Please design the rail along each long edge of a 4.5 t cart's bed. It supports the deck's edge and the top of the side skins.

Datum: the rail's mid-length, and the frame's top, on which the deck lies. The end rails' inner faces stand at ±1,467 mm. Brackets from the main beams meet the inner face at 0, ±517 and ±1,013. There are 50 mm between their ends and the skins. Uprights hang below at ±517 and ±1,178.

Deck screws, M5, come down at ±502, ±532 and ±1,013, 25 mm in from the skin. Skin screws, also M5, enter the outer face 29 mm below the top, at 0, ±491, ±543, ±988 and ±1,429. There is no access for nuts.

One foot of the load, 11.1 kN, may stand between two brackets. The frame is welded and then powder coated; it works indoors. We need 40 a year.

The rail is a beam between brackets and also the nut for fifteen screws. Square tube, 50 x 50 mm, fills the width I have and gives flat faces to deck and skin.

The screws choose the wall. With no room for nuts, the M5 threads go into the tube itself, and 5 mm gives them one diameter of thread. That wall also carries the foot: 11.1 kN in the middle of the longest bay, 517 mm, is 1.43 kN m if I ignore all help from the deck. Over about 11 cm3 that makes 130 MPa, a little over half the yield of S235.

It is sawn to 2,934 mm to fit between the end rails, with six tapped holes on top and nine in the outer face. Welding closes both ends, so a 6.5 mm vent goes in the underside at mid-length.

The model, in build123d:

```python
"""Top rail. The origin is at mid-length in the tube's centre, 25 below the frame's top; the outer face is toward -y."""

from functools import cache
from build123d import *

BED_L, BED_W, DECK_Z = 3048, 1220, 643
DECK_T = 5
SKIN_T = 3
SKIRT_Z, BOX_Z, BOX_X = 379, 76, 1153  # lower edges of skirt and end boxes; inner face of a box
SEAM_X = 517
PANEL_SCREW = 5  # M5 for deck, skins and cable clips: a tapped wall is one diameter thick
RAIL = (50, 50, 5, 10)  # tubes: wide, high, wall, corner radius
BEAM_Y = 305
FRAME_TOP, FRAME_X, FRAME_Y = DECK_Z - DECK_T, BED_L / 2 - 7, BED_W / 2 - SKIN_T
RAIL_W = RAIL[0]
RAIL_Y, RAIL_Z = FRAME_Y - RAIL_W / 2, FRAME_TOP - RAIL_W / 2
CORNER_X, INNER_X = FRAME_X - RAIL_W / 2, BOX_X + RAIL_W / 2
SILL_Z, SKIRT_RAIL_Z = BOX_Z + RAIL_W / 2, SKIRT_Z + RAIL_W / 2
PANEL_MID_X = 1013
VENT_D = 6.5
SEAM_SCREW, SKIN_SEAM_SCREW = 15, 26  # screws to either side of a seam
DECK_ROW_Y = (-RAIL_Y, -BEAM_Y, 0, BEAM_Y, RAIL_Y)
CENTRE_ROW_Y = (155, 465)
TOP_ROW_Z, POST_ROW_Z = 609, (SILL_Z, 323, 545)
TOP_ROW_X, SKIRT_ROW_X = (988, 1429), 861
DECK_MIDDLE_SCREWS = [(e * (SEAM_X - SEAM_SCREW), y) for e in (-1, 1) for y in DECK_ROW_Y] + [(0, s * y) for s in (-1, 1) for y in CENTRE_ROW_Y]
DECK_END_SCREWS = [(x, y) for x in (SEAM_X + SEAM_SCREW, PANEL_MID_X, CORNER_X) for y in DECK_ROW_Y]
DECK_SCREWS = DECK_MIDDLE_SCREWS + [(e * x, y) for e in (-1, 1) for x, y in DECK_END_SCREWS]
MIDDLE_SKIN_SCREWS = [(x, z) for x in (SKIN_SEAM_SCREW - SEAM_X, 0, SEAM_X - SKIN_SEAM_SCREW) for z in (SKIRT_RAIL_Z, TOP_ROW_Z)]
L_SKIN_SCREWS = ([(x, TOP_ROW_Z) for x in (SEAM_X + SKIN_SEAM_SCREW, *TOP_ROW_X)] + [(x, SKIRT_RAIL_Z) for x in (SEAM_X + SKIN_SEAM_SCREW, SKIRT_ROW_X, INNER_X)]
                 + [(INNER_X, SILL_Z)] + [(CORNER_X, z) for z in POST_ROW_Z])
SIDE_SCREWS = MIDDLE_SKIN_SCREWS + [(e * x, z) for e in (-1, 1) for x, z in L_SKIN_SCREWS]


def holes(diameter, points, plane=Plane.XY, depth=None):
    """Drills the piece being built at points of a plane."""
    with Locations(*[plane.location * Pos(*p) for p in points]):
        Hole(diameter / 2, depth)


def tube(section, length, top=(), side=(), vent=False):
    """Rectangular tube along x, tapped at (x, y) in its top and at (x, z) in its -y side. One that is welded shut has a vent."""
    wide, high, wall, radius = section
    with BuildPart() as part:
        with BuildSketch(Plane.YZ):
            RectangleRounded(wide, high, radius)
            RectangleRounded(wide - 2 * wall, high - 2 * wall, radius - wall, mode=Mode.SUBTRACT)
        extrude(amount=length / 2, both=True)
        if top:
            holes(PANEL_SCREW, top, Plane.XY.offset(high / 2), wall + 1)
        if side:
            holes(PANEL_SCREW, side, Plane.XZ.offset(wide / 2), wall + 1)
        if vent:
            holes(VENT_D, [(0, 0)], Plane.XY.offset(-high / 2), wall + 1)
    return part.part


@cache
def make_top_rail():
    return tube(RAIL, 2 * (FRAME_X - RAIL_W), top=[(x, 0) for x, y in DECK_SCREWS if y == RAIL_Y and abs(x) < CORNER_X],
                side=[(x, z - RAIL_Z) for x, z in SIDE_SCREWS if z == TOP_ROW_Z], vent=True)


result = make_top_rail()
```
